- Keeps a keyed spur pinion from creeping off a servo motor's shaft.
- Shaft: 22 mm diameter, with an M6 thread in its end for a cap screw with a 10 mm head.
- Pinion: a 31 mm counterbore, 8 mm deep, whose floor lies 1 mm beyond the shaft's end. The bore's edge at that floor has a 0.5 mm chamfer.
- Keyway in the pinion: reaches 13.8 mm from the axis and is open at that floor. The key must not work its way out.
- Load: the teeth are straight, so they give no steady axial thrust. The shaft points down, so the pinion's weight, about 8 N, hangs on the washer.
- Runs in grease at motor speed.
- Yearly need: 400.

A plain disc does this, laser-cut from 3 mm S235 and blackened. Its diameter has a narrow window: above 28.2 mm to cover the keyway's corners, below 31 mm to enter the counterbore. I take 30 mm, which leaves 0.5 mm all round and covers the key. The hole is 6.6 mm for the M6 screw.

Because the shaft ends 1 mm short of the seat, the washer presses on the pinion and not on the shaft. That also means it spans 6.5 mm from the screw head's edge to its seat. By a simple bending estimate, S235 begins to yield at about 4 kN of clamping. With only the pinion's 8 N to carry, the screw is tightened to less than 4 kN and secured with threadlocker.

CAD program (FreeCAD, mm):

```python
"""J1 pinion washer."""

import FreeCAD as App
import Part
from FreeCAD import Vector

CLEAR = {3: 3.4, 4: 4.5, 5: 5.5, 6: 6.6, 8: 9, 10: 11, 12: 13.5, 16: 18}

end_screw = 6
diameter, thickness = 30, 3  # at the pinion's end

washer = Part.makeCylinder(diameter / 2, thickness)
hole = Part.makeCylinder(CLEAR[end_screw] / 2, thickness + 2, Vector(0, 0, -1))

result = washer.cut(hole)
Part.show(result)
```
